- Free-running wheel body of a pool floor robot. A separate cap covers its face and forms the tread.
- Datum: the hub's inner end, counted outward along the axle.
- Axle bush: a 12 mm sleeve through a hub 23 mm long. Its flange sits at 0 and its barbs snap over the outer end. Two keys, 2 mm wide and 14.5 mm across their tips, reach 2.6 mm into the inner end.
- Cap: bore 135.2 mm, closing over the outer side at 30.6. A bead inside it, 133.6 mm across, must catch behind something at 7.9.
- Load: 75 N when the robot is set down on two wheels, full of water.
- The whole robot weighs only 2.3 N in water, so trapped air or added weight matters.
- Chlorinated water; 80,000 a year.

PP is lighter than water, so the wheel adds nothing to the robot's submerged weight. At 80,000 a year it is injection moulded.

The rim is 134.8 mm across, which leaves the cap a slip fit. At 8 mm it steps down by 0.75 mm, and the cap's bead grips 0.6 mm behind that step. The mould parts there and along the web, so the step needs no slide.

A 3 mm web joins rim and hub, with six 2.2 mm ribs on each face to carry the 75 N without a thick section. Six 10 mm holes between the ribs let air out and water in. A 2.3 mm slot across the hub's inner end takes the bush's keys, so the bush turns with the wheel and wear stays between bush and axle.

The part in CadQuery (millimetres):

```python
"""Wheel. Six spokes and a web between hub and rim.

z runs outward along the axle from the robot's middle, so the hub's inner end, the brief's datum, lies at z = 135.
"""

import math
import cadquery as cq

DRAFT = 1  # degrees, on moulded walls
FINE_DRAFT = 0.6  # on ribs, bosses and bores
WHEEL_R = 70
CAP_WALL = 2.4
WHEEL_IN, WHEEL_OUT, WHEEL_STEP, WHEEL_WALL, SPOKES = 134, 165, 143, 3, 6  # the black wheel under the cap
HUB_IN, HUB_OUT, HUB_D, WEB_X = 135, 158, 18, 148
BUSH_D = 12
BUSH_KEY = 2


def tan(degrees):
    return math.tan(math.radians(degrees))


def pad(x, y, half_x, half_y, z0, z1, draft=FINE_DRAFT):
    """A block that has its size at z0 and narrows toward z1."""
    less = abs(z1 - z0) * tan(draft)
    return (
        cq.Workplane("XY", origin=(x, y, z0))
        .rect(2 * half_x, 2 * half_y)
        .workplane(offset=z1 - z0)
        .rect(2 * (half_x - less), 2 * (half_y - less))
        .loft(ruled=True)
    )


CAP_BORE = WHEEL_R - CAP_WALL

rim, lean = CAP_BORE - 0.2, tan(FINE_DRAFT)
bore, hub, inner = BUSH_D / 2, HUB_D / 2, rim - WHEEL_WALL - 0.4
section = [
    (bore + (HUB_OUT - HUB_IN) * lean, HUB_IN),
    (hub - 0.2, HUB_IN),
    (hub, WEB_X),
    (inner - 0.3, WEB_X),
    (inner, WHEEL_IN),
    (rim - 0.9, WHEEL_IN),
    (rim - 0.75, WHEEL_STEP),
    (rim, WHEEL_STEP),
    (rim - (WHEEL_OUT - WHEEL_STEP) * lean, WHEEL_OUT - 0.8),
    (rim - 1, WHEEL_OUT),
    (inner + 0.2, WHEEL_OUT),
    (inner - 0.1, WEB_X + WHEEL_WALL),
    (hub, WEB_X + WHEEL_WALL),
    (hub - 0.2, HUB_OUT),
    (bore, HUB_OUT),
]
middle, half = (hub + inner) / 2, (inner - hub) / 2 + 1

wheel = cq.Workplane("XZ").polyline(section).close().revolve(360, (0, 0, 0), (0, 1, 0))

spoke = pad(middle, 0, half, 1.1, WEB_X + 1, HUB_IN + 1).union(pad(middle, 0, half, 1.1, WEB_X + 1, HUB_OUT - 1))
for i in range(SPOKES):
    wheel = wheel.union(spoke.rotate((0, 0, 0), (0, 0, 1), i * 360 / SPOKES))

# they let the air out and the water in
hole = cq.Solid.makeCone(5, 5 - 5 * tan(DRAFT), 5, cq.Vector(52, 0, WEB_X - 1), cq.Vector(0, 0, 1))
for i in range(SPOKES):
    wheel = wheel.cut(cq.Workplane(obj=hole).rotate((0, 0, 0), (0, 0, 1), (i + 0.5) * 360 / SPOKES))

wheel = wheel.cut(pad(0, 0, bore + 1.5, BUSH_KEY / 2 + 0.15, HUB_IN, HUB_IN + 3))

result = wheel
```
